For launch, two tight lines run round a satellite and hold its folded solar panels down. Each panel needs a piece that takes the lines' pull; four are needed a year.

Datum: middle of the panel's hinge axis, x along it, "down" along the folded panel, "out" from the body.
- Panel side rails: x = ±37.1 to ±40.5, 9.4 to 14.5 out. The cell board's inner face is 11.5 out. Cells leave a gap from 108.5 to 118.5 down.
- The satellite's guide rails begin at x = ±41.5.
- The body has an open waist from 105 to 117 down. Coiled antenna tapes lie in it, up to 50.6 mm from the body's axis, which is 41.5 inward of the datum. They must not spring out.
- Eyelets, stem 2.2 mm across and 1.5 long, go at each side, 5.5 out, 108 and 111.5 down.
- Each line pulls 37 N and leaves at 45° toward the next panel. The lines bow the panel inward by 0.9 mm here, until its side rails lie on the body.

Each line draws its side inward with 37 x sin 45° = 26 N, so the two together load each end with 52 N. That pull tries to peel the piece off the panel's rail, and the shape is mainly an answer to it.

Each end has a catch, 10 mm long and 1.5 thick, with two 2.3 mm holes for the eyelets. A cheek, 0.8 thick, laps the rail's outer side over 10 x 5.1 mm, so the glue is loaded in shear at about 1 MPa. The cheek ends at 41.35, inside the guide rails.

The catches reach into the waist and end in slanted lips near its corners, about 52.5 mm from the body's axis, or 51.9 once the lines have bowed the panel in. That is 1.3 mm outside the coiled tapes, which they fence in.

A bar only 1.5 mm high and 2.5 wide joins the catches through the gap between the cells. Its inner face, 10 out, then comes to 41.5 + 10 - 0.9 = 50.6 mm from the body's axis, so it just touches the tapes where they stand highest. The part is sintered in PA12 with the catches' profile lying in the layers, so the lines do not pull the layers apart.

The part in FreeCAD (millimetres):

```python
"""Hold-down bar. Origin at the middle of the panel's hinge axis; down the folded panel is -z, and out from the body is -y. Folded, its two catches lie in the waist, where the hold-down lines pull on them, and fence the coiled tapes in."""

import FreeCAD as App
import Part
from FreeCAD import Vector

BOND = 0.1  # on the diameter of a bonded seat
PANEL_W = 81
PANEL_OUT = 14.5
STILE_IN = 9.4
STILE = 3.4
ARRAY_T = 1
ARRAY_OUT = 12.5
BAR_FROM, BAR_T, BAR_OUT, CATCH_L, CATCH_T, CATCH_IN, CATCH_LIP, CATCH_FOOT, GUSSET = 113.5, 2.5, 10, 10, 1.5, 0.3, 4, 0.9, 10
CHEEK_T, CHEEK_FROM = 0.8, 7.3  # a cheek of each catch laps the stile's outer side, so that the lines load its bond in shear
GUSSET_HOLE, GUSSET_HOLE_AT = 1.6, (36.5, 3)
GUIDE_STEM = 2.2
GUIDE_OUT = 5.5
GUIDE_AT = (108, 111.5)
INSIDE = PANEL_W / 2 - STILE
BOTTOM = -BAR_FROM - BAR_T


def prism(points, height):
    """A polygon extruded up from the bar's lower face."""
    corners = [Vector(x, y, BOTTOM) for x, y in points]
    return Part.Face(Part.makePolygon(corners + corners[:1])).extrude(Vector(0, 0, height))


def span(x0, x1, y0, y1):
    """A block of the catch's length between two corners."""
    return Part.makeBox(abs(x1 - x0), abs(y1 - y0), CATCH_L, Vector(min(x0, x1), min(y0, y1), BOTTOM))


edge, end, cheek, board = PANEL_W / 2, INSIDE - BOND, (PANEL_W + BOND) / 2, ARRAY_OUT - ARRAY_T
knee, lip = (edge, -CATCH_IN), (edge - CATCH_LIP, CATCH_LIP - CATCH_IN)
tip = (lip[0] - 1, lip[1] - 1)

bar = prism([(0, -board), (end, -board), (end, -STILE_IN), (edge, -STILE_IN), knee, lip, tip, (edge - GUSSET, -BAR_OUT), (0, -BAR_OUT)], BAR_T)
bar = bar.multiFuse([
    prism([(edge - CATCH_T, -STILE_IN), (edge, -STILE_IN), knee, lip, tip, (edge - CATCH_T, -CATCH_IN - 0.5)], CATCH_L),
    span(end - CATCH_FOOT, edge, -STILE_IN, CATCH_FOOT - STILE_IN),  # foot and cheek are bonded to three faces of the stile, the panel's side rail
    span(end - CATCH_FOOT, end, -STILE_IN, -board),
    span(edge, cheek + CHEEK_T, -CHEEK_FROM, -STILE_IN),
    span(cheek, cheek + CHEEK_T, -STILE_IN, -PANEL_OUT),
]).removeSplitter()

for down in GUIDE_AT:
    bar = bar.cut(Part.makeCylinder((GUIDE_STEM + BOND) / 2, CATCH_T, Vector(edge, -GUIDE_OUT, -down), Vector(-1, 0, 0)))
bar = bar.cut(Part.makeCylinder(GUSSET_HOLE / 2, BAR_T, Vector(GUSSET_HOLE_AT[0], -GUSSET_HOLE_AT[1], BOTTOM)))
bar = bar.fuse(bar.mirror(Vector(0, 0, 0), Vector(1, 0, 0))).removeSplitter()

result = bar
Part.show(result)
```
